Inside a prosthetic hand, one structure must carry four finger drives and the thumb on the wrist flange. Datum: the flange's front face and axis; x to the fingertips, y to the thumb, z out of the palm.

- Flange boss ends at x 5, with a 12 mm pilot 1.5 mm long and three M3 screws at (y, z) −11.5, 3; 8, −9.5; −11.5, −9.5. A cable liner, 10 mm across, ends at x 14; its 12 mm collar ends at x 8.5.
- Drives stand on z −12.5, at y 23.5, 6.5, −10.5 and −27.5, knuckles at x 92.5, 94, 93.5 and 91.5. Each has M2 screws 13 and 20 mm behind its knuckle. They are 14 mm wide from x 70 back to x 49.5, and behind x 60.5 they reach 1 mm below their seat. Behind the barrels their motors are 12 mm across.
- Circuit board on z −14, M2 screws at x 35.7, y −19 and 15. It needs 0.5 mm of room under its motor bridges, x 45.5 to 61.5.
- Thumb base on z 6.5, beyond y 8: M3 screw at x 10.3, y 11.3; tenon 2.65 × 2.5 mm against the flange.
- Palm cover: bears down at z 0; M2 screws at (77, −19) and (78, 15).
- Load: 200 N down at x 87.
- 150 a year.

Every interface has to keep its place relative to the flange, so the frame is one piece, milled from 7075. A heel 9 mm thick sits on the flange. Two ribs run forward from it, and a 3 mm plate lies under the drives.

The ribs stand at y −19 and 15, midway between neighbouring drives. The barrels leave 17 − 14 = 3 mm there, so the ribs slim from 4.4 to 2.6 mm. Depth makes up for it. At 14 mm deep, the 200 N load gives 200 × 73 / 287 mm³ = 51 MPa at their roots, and about 56 beside the board's tapped holes.

The ribs' backs are the board's seat, relieved by 0.5 mm over part of its length.

A rabbet 2.7 mm wide in the heel catches the thumb base's tenon with 0.05 mm of play. The base then can't turn on its single screw. The drive screws are countersunk from the back, so a drive comes off without disturbing the others.

The model, in CadQuery:

```python
"""Palm frame. One piece from the flange to the knuckles that carries fingers and thumb, and the palm cover by its ribs."""

import cadquery as cq

SIDE_PLAY = 0.1
LEAD_IN = 0.3
INSIDE_R = 2.1
CLEAR = {1.6: 1.8, 2: 2.2, 3: 3.2}  # clearance holes: medium series for M1.6, fine for M2 and M3
SUNK_HEAD = {1.6: 3, 2: 3.8, 3: 5.5}  # ISO 7046
BOSS_T = 5
PILOT_D = 12
PILOT_T = 1.5
LINER_NOSE = 10
LINER_COLLAR = 2
HEEL_X, HEEL_CORNER, HEEL_TOP = (BOSS_T, 14), -16, 6.5
KERB_Y, KERB_TOP = (-6, 8), 10.5  # the thumb base lies against it
RABBET_W = 2.7
RABBET_LEAD = 0.5
TENON_H = 2.5
RABBET_X = HEEL_X[0] + RABBET_W
RABBET_FLOOR = HEEL_TOP - TENON_H - SIDE_PLAY
HEEL_SCREWS, BASE_TAP_L = [(-11.5, 3), (8, -9.5), (-11.5, -9.5)], 8.5  # y, z
RIBS_Y, RIB_Z, RIB_W, RIB_WAIST, RIB_END = (-19, 15), (-14, 0), (4.4, 2.6), (45.5, 49), 73.5
RIB_RELIEF = (45.5, 61.5, 0.5)  # the ribs stand clear of the board under its bridges: from, to, deep
PLATE_X, PLATE_Y, PLATE_TOP, PLATE_T, FRAME_R = (63.5, 84.5), (-31, 27), -12.5, 3, 3.1
BOARD_SCREWS, BOARD_TAP_L = [(35.7, -y) for y in RIBS_Y], 6.5  # x and the board's own y, which points away from the thumb
COVER_POSTS = [(77, -19), (78, 15)]
FINGERS = {"index": (92.5, 23.5, "Medium"), "middle": (94, 6.5, "Long"), "ring": (93.5, -10.5, "Medium"), "little": (91.5, -27.5, "Short")}
HOUSING_SCREWS = (-13, -20)
BASE_SCREW = (10.3, 11.3)


def upright(z):
    return cq.Workplane("XY", origin=(0, 0, z))


def from_below(z):
    """A workplane that faces down; its y points away from the thumb."""
    return cq.Workplane(cq.Plane(origin=(0, 0, z), xDir=(1, 0, 0), normal=(0, 0, -1)))


def between(low, high):
    """Selects the corners of an outline by their x."""
    return cq.selectors.BoxSelector((low, -100, -1), (high, 100, 1))


def ribs_outline():
    """Heel and ribs, seen from the palm; the ribs grow slimmer where they pass between the drives' barrels."""
    (rear, front), (wide, slim), (start, waist) = HEEL_X, RIB_W, RIB_WAIST
    flank = [(front, wide), (start, wide), (waist, slim), (RIB_END, slim)]
    ribs = []
    for y in RIBS_Y:
        ribs += [(x, y - w / 2) for x, w in flank] + [(x, y + w / 2) for x, w in flank[::-1]]
    # the heel's side runs straight on into the last rib
    points = [(rear, HEEL_CORNER), *ribs[:-1], (rear, RIBS_Y[1] + wide / 2), (rear, HEEL_CORNER)]
    return cq.Sketch().polygon(points).vertices(between(front - 1, waist + 1)).fillet(FRAME_R).reset()


def frame_outline():
    (rear, front), (low, high) = PLATE_X, PLATE_Y
    return (
        ribs_outline()
        .push([((rear + front) / 2, (low + high) / 2)])
        .rect(front - rear, high - low)
        .reset()
        .clean()
        .vertices(between(rear - 1, front + 1))
        .fillet(FRAME_R)
        .reset()
    )


def housing_screws():
    return [(x + dx, y) for x, y, _ in FINGERS.values() for dx in HOUSING_SCREWS]


def heel_rabbet():
    """The room for the thumb base's tenon; the rabbet is open to the rear, above and toward the thumb."""
    width = RIBS_Y[1] + RIB_W[0] + INSIDE_R - KERB_Y[1]
    return (
        cq.Workplane("XY", origin=(HEEL_X[0], KERB_Y[1], RABBET_FLOOR))
        .box(RABBET_W, width, TENON_H + 2 * INSIDE_R, centered=False)
        .edges("|X")
        .fillet(INSIDE_R)
    )


def liner_seat():
    """The bore for the liner, with a lead-in at its mouth."""
    rear, floor, end = HEEL_X[0], HEEL_X[0] + PILOT_T + LINER_COLLAR, HEEL_X[1] + 1
    r, nose = PILOT_D / 2, LINER_NOSE / 2
    return (
        cq.Workplane("XY")
        .polyline([(rear, 0), (rear, r + LEAD_IN), (rear + LEAD_IN, r), (floor, r), (floor, nose), (end, nose), (end, 0)])
        .close()
        .revolve(360, (0, 0, 0), (1, 0, 0))
    )


under = PLATE_TOP - PLATE_T
frame = upright(under).placeSketch(frame_outline()).extrude(PLATE_T)
frame = frame.union(upright(PLATE_TOP).placeSketch(ribs_outline()).extrude(KERB_TOP - PLATE_TOP))

# ribs
frame = frame.cut(cq.Workplane(origin=(HEEL_X[1], 0, RIB_Z[1])).box(80, 80, 20, centered=(False, True, False)))
frame = frame.cut(cq.Workplane(origin=(PLATE_X[0] - 80, 0, RIB_Z[0] - 20)).box(80, 80, 20, centered=(False, True, False)))
frame = frame.cut(
    cq.Workplane(origin=(RIB_RELIEF[0], 0, RIB_Z[0])).box(
        RIB_RELIEF[1] - RIB_RELIEF[0], 80, RIB_RELIEF[2], centered=(False, True, False)
    )
)

# heel
for y in (KERB_Y[0] - 20, KERB_Y[1] + 20):
    frame = frame.cut(cq.Workplane(origin=(0, y, HEEL_TOP)).box(40, 40, 20, centered=(True, True, False)))
frame = frame.cut(heel_rabbet())
rabbet_corner = (RABBET_X, RIBS_Y[1] + RIB_W[0] / 2, (RABBET_FLOOR + HEEL_TOP) / 2)
frame = frame.edges(cq.selectors.NearestToPointSelector(rabbet_corner)).chamfer(RABBET_LEAD)
frame = frame.cut(liner_seat())

# screws
thick = HEEL_X[1] - HEEL_X[0]
frame = frame.cut(cq.Workplane("YZ", origin=(HEEL_X[0], 0, 0)).pushPoints(HEEL_SCREWS).circle(3 / 2).extrude(thick + 1))
frame = frame.copyWorkplane(upright(HEEL_TOP)).pushPoints([BASE_SCREW]).hole(3, BASE_TAP_L)
frame = frame.copyWorkplane(from_below(RIB_Z[0])).pushPoints(BOARD_SCREWS).hole(2, BOARD_TAP_L)
frame = (
    frame.copyWorkplane(from_below(under))
    .pushPoints([(x, -y) for x, y in housing_screws()])
    .cskHole(CLEAR[2], SUNK_HEAD[2], 90, PLATE_T + 1)
)
frame = frame.copyWorkplane(upright(PLATE_TOP)).pushPoints(COVER_POSTS).hole(CLEAR[2], PLATE_T)

result = frame
```
